Behind a robot joint's brake something must hold an encoder reader, a small bearing and the drive board, and carry off the board's 5 W. Measure z back from the motor's rear cap, and take angles, x and y as seen from the motor. The cap has a centring lip 46 mm across and 2.5 high, and three M2.5 threads on a 53 mm circle at 0, 120 and 240°. The brake is 44 mm across and 18 long. The reader, 32 × 1.5 mm, has its front at z = 24.7; the bearing, 14 × 3 mm, lies from z = 26.8 to 29.8. The 59 mm board goes behind, on a 0.5 mm heat-conducting pad, with three M2.5 screws on a 51 mm circle at 90, 210 and 330°. Plugs and capacitors hang from it at 60, 180 and 300°, all beyond 17 mm radius: up to 14 mm wide there, and up to 19 mm wide beyond 21 mm. Connector pins stand out at (−16.3, −15.7), (−16.3, −10.7), (−6.3, −18.7) and (−6.3, −7.7), and need 2.5 mm. Make 200 a year.

Reader and bearing must run true to the motor, so their seats are turned on one axis in 6061-T6, which also conducts the heat. A plastic bridge would centre them but keep the board hot.

It is a cup 59.5 mm across and 30 mm tall. Its 46.03 mm mouth slips over the cap's lip and clears the brake. The reader sits in a recess 1 mm deep, with the 14.01 mm bearing seat behind it.

Three windows, 20 mm wide, are milled through end and side where the board's plugs and capacitors hang. What remains is three legs nearly 7 mm thick, which carry heat to the cap. The fixing screws pass down these legs, with their heads sunk to 16 mm from the cap, so a 20 mm screw is long enough. The back stays flat for the board, apart from a slot and two round pockets, 2.3 mm deep. With a 0.5 mm pad under the board, the pins get 2.8 mm.

The part in build123d (millimetres):

```python
"""Large encoder bridge."""

from collections import namedtuple
from dataclasses import dataclass
from functools import cache
from build123d import *

SPLINE_Z = 6
EDGE = 0.4
FRONT_WALL = 8
CAP_THICK = 7.5
CAP_LIP = (46, 2.5)
LEAD_ANGLE = 60
RING_BACK = 6
AIR_GAP = 0.7
BRIDGE_BACK = 12
THERMAL_PAD = 0.5
READER, READER_SUNK, TUBE_BEARING = (12, 32, 1.5), 1, (9, 14, 3)  # bore, outside, width
BRIDGE_D, BRIDGE_PCD, BRIDGE_SEAT, WINDOW = 59.5, 53, 16, (16.5, 20, 4.5)  # the screws' heads lie this far from the cap; window: inner radius, width, corner
BOARD_PCD = 51
INLET_PINS, INLET_LEGS, PIN_POCKET = 13.1, (3.1, 11), (6, 3, 2.3)  # XT30PW-M: its pins and legs behind its mouth, the legs' pitch; the room under them: for the pins, for a leg, depth
Port = namedtuple("Port", "x y high turn poles")  # the mouth of a socket that lies on a board, the way that it looks, and how far its poles are apart
POWER_IN = Port(-3.2, 13.2, 2.6, 0, 5)
TUBE_COLLAR = (12, 2)
FLANGE_THICK = 4
RING_PROUD = 0.5
RING_SPIGOT = (16, 1.5)
SLIP = 0.03
CLOSE = 0.01


@dataclass(frozen=True)
class Size:
    name: str
    barrel: float  # link and band diameter
    band: float  # band width
    gear: int  # strain wave frame size
    rated: float  # the lesser of the gear's average load and the motor's torque at 80 % efficiency
    peak: float  # the gear's repeated peak
    spline: tuple  # rigid ring: diameter, width, bolt circle
    cup: tuple  # flexible cup: pitch diameter, length, boss, bore, bolt circle
    cup_screws: tuple  # thread, length, count
    bearing: tuple  # crossed roller bearing: diameter, width, roller circle
    nose: float  # gear case diameter
    mount_pcd: float
    out_pcd: float
    out_screw: float
    screws: tuple  # in the bolting flange, in the rigid ring and on the output
    motor: tuple  # stator diameter, stack, length over windings, stator bore, rotor bore
    case: float  # motor case diameter
    cap: tuple  # rear cap: diameter, bolt circle
    torque: float  # of the motor
    motor_grams: tuple  # stator, windings, rotor
    brake: tuple  # slip torque, length, discs

    cup_z = property(lambda s: SPLINE_Z + s.cup[1])
    ring_z = property(lambda s: s.cup_z + s.bearing[1] + RING_PROUD)
    out_z = property(lambda s: s.ring_z + FLANGE_THICK)
    out_d = property(lambda s: s.bearing[2] - 1.5)
    wall_z = property(lambda s: SPLINE_Z - FRONT_WALL)
    stack_z = property(lambda s: s.wall_z - 1 - (s.motor[2] - s.motor[1]) / 2)
    cap_z = property(lambda s: s.wall_z - s.motor[2] - 2.5)
    brake_z = property(lambda s: s.cap_z - CAP_THICK)
    encoder_z = property(lambda s: s.brake_z - s.brake[1])
    bridge_z = property(lambda s: s.encoder_z - BRIDGE_BACK)
    board_z = property(lambda s: s.bridge_z - THERMAL_PAD)
    tube_z = property(lambda s: s.bridge_z + 0.2)
    collar_z = property(lambda s: s.ring_z + RING_SPIGOT[1])
    tube_top = property(lambda s: s.collar_z + TUBE_COLLAR[1])


LARGE = Size("Large", 90, 37, 20, 64, 107, (70, 7.5, 62), (50.8, 28.8, 32, 16, 24), (5, 10, 8), (70, 14, 50), 74, 81, 38, 4, (12, 16, 13), (60, 16, 25, 43, 33), 72, (71, 65.5), 0.8, (130, 69, 77), (1.3, 18, 2))
PITCH = {2.5: 0.45, 3: 0.5, 4: 0.7, 5: 0.8, 6: 1, 8: 1, 12: 1, 16: 1.5}
CLEAR = {2.5: 2.9, 3: 3.4, 4: 4.5, 5: 5.5, 6: 6.6}
DOWN = (Align.CENTER, Align.CENTER, Align.MAX)
FLIP = Rot(180, 0, 0)
Holes = namedtuple("Holes", "places kind d depth sink", defaults=(0,))  # each place looks out of its hole; kind: drill, flat, ream, tap, tap through


def circle_of(pcd, count, z=0, start=0, under=False):
    return [Rot(0, 0, start + k * 360 / count) * Pos(pcd / 2, 0, z) * (FLIP if under else Location()) for k in range(count)]


def drill(patterns):
    """Cuts hole patterns into the part that is being built; a blind thread has its core hole three pitches deeper."""
    for h in patterns:
        with Locations(*h.places):
            Cylinder(h.d / 2, h.depth, align=DOWN, mode=Mode.SUBTRACT)
            if h.kind == "tap":
                Cylinder(core_drill(h.d) / 2, h.depth + 3 * PITCH[h.d], align=DOWN, mode=Mode.SUBTRACT)
            if h.sink:
                Cone(0, h.sink / 2, h.sink / 2, align=DOWN, mode=Mode.SUBTRACT)


def core_drill(d):
    return round(d - PITCH[d], 2)


def chamfered(corners):
    """Corners (diameter, z) or (diameter, z, chamfer) as points (radius, z)."""
    points, out = [Vector(c[0] / 2, c[1]) for c in corners], []
    for k, corner in enumerate(corners):
        ways = [(points[(k + step) % len(points)] - points[k]).normalized() * corner[2] for step in (-1, 1)] if len(corner) > 2 else [Vector()]
        out += [((points[k] + way).X, (points[k] + way).Y) for way in ways]
    return out


def half_section(corners):
    with BuildSketch(Plane.XZ) as section:
        with BuildLine():
            Polyline(chamfered(corners), close=True)
        make_face()
    return section.sketch


def bridge_places(z):
    return circle_of(BRIDGE_PCD, 3, z, under=True)


def board_places(z):
    return circle_of(BOARD_PCD, 3, z, 90, under=True)


READER_Z = -RING_BACK - AIR_GAP  # its front, from the back of the brake


def bridge_section(size):
    """z = 0 lies on the rear cap and z runs toward the motor, against the brief's: the bridge's back is at -30."""
    recess, back = READER_Z - READER[2] - size.brake[1], size.bridge_z - size.brake_z
    floor, bore, seat = recess + READER_SUNK, CAP_LIP[0] + SLIP, TUBE_BEARING[1] + CLOSE
    return [(seat, back, 0.3), (BRIDGE_D, back, EDGE), (BRIDGE_D, 0, EDGE), (bore, 0, 0.3), (bore, floor), (READER[1] + SLIP, floor, 0.3), (READER[1] + SLIP, recess), (seat, recess, 0.3)]


def bridge_windows():
    """For the motor's plug, the link capacitors, and the plugs of brake and encoder."""
    inner, wide, corner = WINDOW
    with BuildSketch(mode=Mode.PRIVATE) as windows:
        with PolarLocations(inner + wide / 2, 3, LEAD_ANGLE):
            RectangleRounded(wide, wide, corner)
    return windows.sketch


PIN_SLOT = [Vector(POWER_IN.x - INLET_PINS, -POWER_IN.y + y) for y in (-POWER_IN.poles / 2, PIN_POCKET[0])]  # from the outer pin into the capacitors' window
LEG_POCKETS = [(POWER_IN.x - INLET_LEGS[0], -POWER_IN.y + side * INLET_LEGS[1] / 2) for side in (-1, 1)]


def pin_slot():
    with BuildSketch(mode=Mode.PRIVATE) as slot:
        with Locations((PIN_SLOT[0] + PIN_SLOT[1]) / 2):
            SlotCenterToCenter((PIN_SLOT[1] - PIN_SLOT[0]).length, PIN_POCKET[0], rotation=90)
    return slot.sketch


def bridge_holes(size):
    back = size.bridge_z - size.brake_z
    return [Holes(bridge_places(back), "drill", CLEAR[2.5], -back), Holes(bridge_places(back), "flat", 4.8, -back - BRIDGE_SEAT), Holes(board_places(back), "tap", 2.5, 7),
            Holes([Pos(*at, back) * FLIP for at in LEG_POCKETS], "flat", *PIN_POCKET[1:])]


@cache
def make_encoder_bridge(size):
    """It stands over the brake on three legs, centres the encoder's reader and the cable tube's bearing, and leads the drive board's heat into the motor case."""
    with BuildPart() as bridge:
        revolve(half_section(bridge_section(size)), Axis.Z)
        extrude(bridge_windows(), amount=size.bridge_z - size.brake_z, mode=Mode.SUBTRACT)
        extrude(Pos(0, 0, size.bridge_z - size.brake_z) * pin_slot(), amount=PIN_POCKET[2], dir=(0, 0, 1), mode=Mode.SUBTRACT)
        drill(bridge_holes(size))
    return bridge.part


result = make_encoder_bridge(LARGE)
```
